Six forearm rods of a delta robot meet in this part, which also carries the turning tool axis. Datum: the plane of the rods' ball centres and the tool axis; up is positive.

- Balls: three pairs, 120° apart, 67 mm from the axis, 40 mm to each side of the arm's line. Their M8 studs seat 16 mm inward of the ball and need 12 mm of thread.
- Tool shaft Ø20 in two bearings, 20 × 32 × 7 mm, from −13 and from +1. Below them, a seal 22 × 35 × 5 mm.
- Motor housing, 60 mm square with a 50 mm bore, seats at +7; four M4 screws at ±23 mm come from below. The reducer seats at +11 with three M3 screws on a 40 mm circle.

At a drive's peak, one pair of rods brings 720 N. Every gram is accelerated at 30 m/s². Washed daily over packed food. Fifty a year.

Low mass and accurate seats decide this part. I mill it from 6061 in one piece, so the bearing seats and the stud faces share one datum, and hard anodise it against cleaning agents.

It is a three-armed star, 14 mm thick. That leaves 3 mm of metal above and below the M8 threads. Each arm is 48 mm wide, so its side faces are the studs' seats, 24 mm from the arm's line. The threads are 14 mm deep.

With 720 N at the balls, the arm bends over 32 mm at its root: 720 × 32 / 1,568 = 15 MPa. I could thin it, but the threads need the height.

In the middle a nose of Ø54 reaches down to −19 mm. It holds the lower bearing and the seal, and its 6 mm chamfer sheds water. On top, a spigot 4 mm high centres the motor housing and takes the reducer. The hollows between the arms are rounded, so nothing collects there.

The model, in build123d:

```python
"""Platform."""

import math
from build123d import *

ARM_ANGLES = (90, 210, 330)
WRIST_RADIUS = 67
BALL_PITCH = 80
STUD_REACH = 16
STUD_THREAD = 12
PLATFORM_HALF = 7
NOSE_D = 54
NOSE_END = -19
NOSE_CONE = 6
WRIST_BORE = 50
WRIST_SPIGOT = 4
LEAD_IN = 0.5
TOOL_BEARINGS = (-13, 1)
TOOL_BEARING_WIDTH = 7
TOOL_BEARING_SEAT = 31.99
TOOL_SEAL = (22, 35, 5)
TOOL_PASSAGE = 29
WRIST_SCREWS = [(u * 23, v * 23) for u in (-1, 1) for v in (-1, 1)]


def ring_of(count, circle, start=0):
    return [(circle / 2 * math.cos(a), circle / 2 * math.sin(a)) for a in (math.radians(start + 360 * k / count) for k in range(count))]


WRIST_REDUCER_SCREWS = ring_of(3, 40, 90)
PITCH = {3: 0.5, 4: 0.7, 5: 0.8, 6: 1, 8: 1.25, 10: 1.5, 12: 1.75, 16: 2, 20: 2.5}
CLEAR = {3: 3.4, 4: 4.5, 5: 5.5, 6: 6.6, 8: 9, 10: 11, 12: 13.5}
Y = Vector(0, 1, 0)
Z = Vector(0, 0, 1)


def outline(corners):
    """A face from corners (x, y); a third number rounds the corner, or chamfers it if negative."""
    points, runs, edges = [Vector(c[0], c[1]) for c in corners], [], []
    for k, (corner, p) in enumerate(zip(corners, points)):
        back, on = (points[k - 1] - p).normalized(), (points[(k + 1) % len(points)] - p).normalized()
        r, half = corner[2] if len(corner) > 2 else 0, math.radians(back.get_angle(on)) / 2
        if r > 0:
            runs.append((p + back * (r / math.tan(half)), p + (back + on).normalized() * (r / math.sin(half) - r), p + on * (r / math.tan(half))))
        else:
            runs.append((p - back * r, p - on * r) if r else (p,))
    for a, b in zip(runs, runs[1:] + runs[:1]):
        if len(a) > 1:
            edges.append(Edge.make_three_point_arc(*a) if len(a) == 3 else Edge.make_line(*a))
        if (b[0] - a[-1]).length > 1e-6:
            edges.append(Edge.make_line(a[-1], b[0]))
    face = Face(Wire(edges))
    return face if face.normal_at().Z > 0 else -face


def along_z(face, z0, z1, mode=Mode.ADD):
    extrude(Pos(0, 0, z0) * face, z1 - z0, dir=Z, mode=mode)


def turn(profile, at=Location(), mode=Mode.ADD):
    """Revolves corners (radius, z) about z."""
    revolve(at * (Plane.XZ * outline(profile)), Axis(at.position, Plane(at).z_dir), mode=mode)


def holes(points, way, d, depth, mode=Mode.SUBTRACT):
    with Locations(*[Plane(p, z_dir=way) for p in points]):
        Cylinder(d / 2, depth, align=(Align.CENTER, Align.CENTER, Align.MIN), mode=mode)


def lead_in(d, z, into):
    """The chamfer at the mouth of a bore on the z axis; into: 1 if the bore runs upward."""
    turn([(0, z), (d / 2 + LEAD_IN, z), (d / 2, z + into * LEAD_IN), (0, z + into * LEAD_IN)], mode=Mode.SUBTRACT)


def tapped(points, way, d, depth):
    """Blind threads, with the core hole three pitches deeper."""
    holes(points, way, d, depth)
    holes(points, way, core_drill(d), depth + 3 * PITCH[d])


def core_drill(d):
    return round(d - PITCH[d] + 0.01, 1)


def level(points, z):
    return [(x, y, z) for x, y in points]


def round_the_head(points):
    """Points (along an arm, across it), repeated for the three arms."""
    return [tuple((Rot(0, 0, a) * Pos(u, v)).position)[:2] for a in ARM_ANGLES for u, v in points]


def wrist_studs():
    """The face on which each ball stud seats, and the way into it."""
    return [(Vector(WRIST_RADIUS, s * (BALL_PITCH / 2 - STUD_REACH)).rotate(Axis.Z, a), (-Y * s).rotate(Axis.Z, a)) for a in ARM_ANGLES for s in (-1, 1)]


def wrist_spigot(z, out):
    r, tip = WRIST_BORE / 2 - 0.02, z + out * WRIST_SPIGOT
    turn([(0, z), (r, z), (r, tip, -LEAD_IN), (0, tip)])


with BuildPart() as platform:
    bar, tip, h = BALL_PITCH / 2 - STUD_REACH, WRIST_RADIUS + PLATFORM_HALF, PLATFORM_HALF
    star = round_the_head([(35, -bar), (tip, -bar), (tip, bar), (35, bar), (21.5, 37.2)])
    along_z(outline([(*c, r) for c, r in zip(star, (8, 0, 0, 8, 20) * 3)]), -h, h)
    wrist_spigot(h, 1)
    turn([(0, NOSE_END), (NOSE_D / 2, NOSE_END, -NOSE_CONE), (NOSE_D / 2, -h), (0, -h)])
    lower, upper = TOOL_BEARINGS
    holes([(0, 0, lower)], Z, TOOL_PASSAGE, upper - lower)
    for mouth, floor, d in ((NOSE_END, lower - 1, TOOL_SEAL[1]), (lower - 1, lower + TOOL_BEARING_WIDTH, TOOL_BEARING_SEAT), (h + WRIST_SPIGOT, upper, TOOL_BEARING_SEAT)):  # seal and bearing seats
        holes([(0, 0, min(mouth, floor))], Z, d, abs(floor - mouth))
        lead_in(d, mouth, math.copysign(1, floor - mouth))
    holes(level(WRIST_SCREWS, -h), Z, CLEAR[4], 2 * h)
    tapped(level(WRIST_REDUCER_SCREWS, h + WRIST_SPIGOT), -Z, 3, 10)
    for place, way in wrist_studs():
        tapped([place], way, 8, STUD_THREAD + 2)

result = platform.part
```
